- End plate of a rocking cradle that carries the two front drive units of a mobile robot; one at each end.
- Datum: the wheel's axle. The cradle rocks about a lengthwise axis 48 mm above it, on the robot's centre line.
- Cradle: a steel channel 136 mm wide, its underside 57 mm below the axle, ending 138 mm from the centre line. The plate closes that end.
- Drive unit: a 91.7 mm spigot, 5 mm long, and six M6 screws on a 106 mm circle, two of them level with the axle. Its gear motor, 83 mm across, is pushed in through this plate.
- Chassis opening round the plate: 160 mm wide, its top edge 75 mm above the axle. The plate must meet that edge as a hard stop at about 2.4° of rock.
- Load: 850 N at the wheel, 58 mm outside the plate, with 425 N sideways at the floor, 100 mm below the axle.
- Mopped floors. 400 a year.

This plate is a motor mount and a travel stop in one, so I make it flat: 6 mm mild steel, laser-cut, tapped, and welded to the cradle.

A 92 mm hole takes the spigot and lets the 83 mm gear motor through, so the drive unit goes in complete from outside. The six M6 threads are cut in the plate itself. Wheel load and side force together give 850 × 0.058 + 425 × 0.1 = 92 N·m, which the four screws 46 mm above and below the axle take with 92 / (4 × 0.046) = 500 N each.

The outline is 148 × 126 mm. It stands 6 mm past the channel on each side for the weld, and leaves 6 mm to the opening. The top edge is 69 mm above the axle, 6 below the chassis. The outer face, 144 mm from the centre line, rises 144 × tan 2.4° = 6 mm, so the edges meet at the angle asked. Below the hole 11 mm of plate remains. The threads are plugged when the cradle is powder-coated.

CAD program (build123d, mm):

```python
"""Cradle cheek, drawn lying flat: the origin is on the wheel's axle, x runs along the robot and y is up. AXLE_Z, CRADLE_Z and CHEEK_TOP are heights above the floor."""

import math
from build123d import *

PLATE = 6
WHEEL_D = 200
AXLE_Z = WHEEL_D / 2
FLANGE_PCD = 106
SEAT_D = 92
CRADLE_Z = 43
CHEEK_W = 148
CHEEK_TOP = 169


def sin(angle):
    return math.sin(math.radians(angle))


def cos(angle):
    return math.cos(math.radians(angle))


def circle_of(diameter, count, start=0):
    return [(diameter / 2 * cos(start + 360 * k / count), diameter / 2 * sin(start + 360 * k / count)) for k in range(count)]


def holes(places, d, reach=6):
    """Holes that go reach to each side of their places."""
    with Locations(*places):
        Cylinder(d / 2, 2 * reach, mode=Mode.SUBTRACT)


FLANGE_HOLES = circle_of(FLANGE_PCD, 6)


def drive_seat(y, z):
    """Takes a drive unit's spigot and its six screws."""
    holes([(y, z)], SEAT_D, PLATE + 1)
    holes([(y + u, z + v) for u, v in FLANGE_HOLES], 6, PLATE + 1)


with BuildPart() as cheek:
    with BuildSketch() as flat:
        with Locations((0, (CRADLE_Z + CHEEK_TOP) / 2 - AXLE_Z)):
            Rectangle(CHEEK_W, CHEEK_TOP - CRADLE_Z)
        fillet(flat.vertices().group_by(Axis.Y)[-1], 16)
        fillet(flat.vertices().group_by(Axis.Y)[0], 3)
    extrude(amount=PLATE)
    drive_seat(0, 0)

result = cheek.part
```
